Four identical rails on top of a drone's hub carry its quick-change battery, which is clamped by hand. Each lies along a radius; distances are from the hub's centre, heights from the deck.

Requirements:
- Deck: 0.8 mm sheet that ends at 92 mm, with holes for M3 screws from below at 58 and 80 mm.
- The battery's underside rests at height 10 mm.
- Over two of the rails a battery tongue hangs down 9.5 mm from there, between 86.2 and 121.8 mm, 9 mm wide. It needs about 1 mm of play at its ends and 0.5 mm at its sides.
- An M5 x 16 thumb screw comes in along the radius at height 5 mm and enters a hole in the tongue.
- Locating pins with a 4 mm shank, 8 mm long, stand at 72 mm on one rail and at 64 mm on another.
- Battery 2.5 kg, up to 2 g in flight; assume that one rail takes it all.
- 400 a year.

One pattern serves all four places, so every rail has both pin holes, 4.05 mm, and any rail fits anywhere. I mill it from 6061 flat bar, 10 mm high.

The tongue drops into a pocket from 85 to 123 mm, 10 mm wide, cut right through. Its 3.2 mm corners suit a 6 mm cutter. That leaves 2 mm walls beside the tongue. The end wall is 7 mm thick, which gives the thumb screw almost nine turns of M5.

The rail overhangs the deck's edge at 92 mm. With the whole battery at the pocket's far end, 49 N x 31 mm = 1.5 N m bends the two walls. Their section modulus is 2 x 2 x 10² / 6 = 67 mm³, so the stress is 23 MPa, far below the alloy's yield.

The M3 threads are in the rail itself, so the deck screws need no nuts. The inner end narrows to 8 mm.

CAD program (FreeCAD, mm):

```python
"""Battery rail."""

import math

import FreeCAD as App
import Part
from FreeCAD import Vector

SWITCH_BAY, VIDEO_BAY = 135, 315  # between the arms
RAIL_END, RAIL_W, RAIL_H, RAIL_SCREWS = 130, 14, 10, (58, 80)
RAIL_NECK, RAIL_NECK_W = 78, 8  # its inner end is narrower
RAIL_CORNER, RAIL_BLEND = 1.5, 3.2
RAIL_POCKET = (85, 123)
RAIL_POCKET_W = 10
GUIDES = [(VIDEO_BAY, 72, 0), (SWITCH_BAY, 64, 2)]  # locating pins: bay, radius, and a slot length for the battery's mating hole, not used here
GUIDE_SEAT = 4.05


def line(start, end):
    return Part.LineSegment(start, end).toShape()


def arc(centre, start, end):
    """The shorter arc about centre."""
    middle = (start - centre) + (end - centre)
    middle.normalize()
    return Part.Arc(start, centre + middle * (start - centre).Length, end).toShape()


def rail_side(side):
    """One long side of the outline, at +y or -y, from the neck to the outer end."""
    y, neck_y = side * RAIL_W / 2, side * RAIL_NECK_W / 2
    corner_y = y - side * RAIL_CORNER
    inner = Vector(RAIL_NECK + RAIL_CORNER, corner_y, 0)
    outer = Vector(RAIL_END - RAIL_CORNER, corner_y, 0)

    # the blend touches the neck and the rounded corner
    reach = RAIL_CORNER + RAIL_BLEND
    blend_y = neck_y + side * RAIL_BLEND
    blend = Vector(inner.x - math.sqrt(reach**2 - (blend_y - corner_y)**2), blend_y, 0)
    touch = blend + (inner - blend) * (RAIL_BLEND / reach)

    neck_start = Vector(RAIL_SCREWS[0], neck_y, 0)
    neck_end = Vector(blend.x, neck_y, 0)
    side_start = Vector(inner.x, y, 0)
    side_end = Vector(outer.x, y, 0)
    return [
        line(neck_start, neck_end),
        arc(blend, neck_end, touch),
        arc(inner, touch, side_start),
        line(side_start, side_end),
        arc(outer, side_end, Vector(RAIL_END, corner_y, 0)),
    ]


neck_r = RAIL_NECK_W / 2
end_y = RAIL_W / 2 - RAIL_CORNER
outer_end = line(Vector(RAIL_END, -end_y, 0), Vector(RAIL_END, end_y, 0))
inner_end = Part.Arc(
    Vector(RAIL_SCREWS[0], neck_r, 0),
    Vector(RAIL_SCREWS[0] - neck_r, 0, 0),
    Vector(RAIL_SCREWS[0], -neck_r, 0),
).toShape()
outline = Part.Wire(rail_side(-1) + [outer_end] + rail_side(1)[::-1] + [inner_end])
rail = Part.Face(outline).extrude(Vector(0, 0, RAIL_H))

pocket = Part.makeBox(
    RAIL_POCKET[1] - RAIL_POCKET[0], RAIL_POCKET_W, RAIL_H,
    Vector(RAIL_POCKET[0], -RAIL_POCKET_W / 2, 0),
)
pocket = pocket.makeFillet(3.2, [e for e in pocket.Edges if e.BoundBox.ZLength > RAIL_H / 2])
rail = rail.cut(pocket)

for x in RAIL_SCREWS:
    rail = rail.cut(Part.makeCylinder(1.5, RAIL_H + 2, Vector(x, 0, -1)))
for bay, x, slot in GUIDES:
    rail = rail.cut(Part.makeCylinder(GUIDE_SEAT / 2, RAIL_H + 2, Vector(x, 0, -1)))

# for the lock screw
rail = rail.cut(Part.makeCylinder(2.5, 10, Vector(RAIL_END, 0, RAIL_H / 2), Vector(-1, 0, 0)))

result = rail
Part.show(result)
```
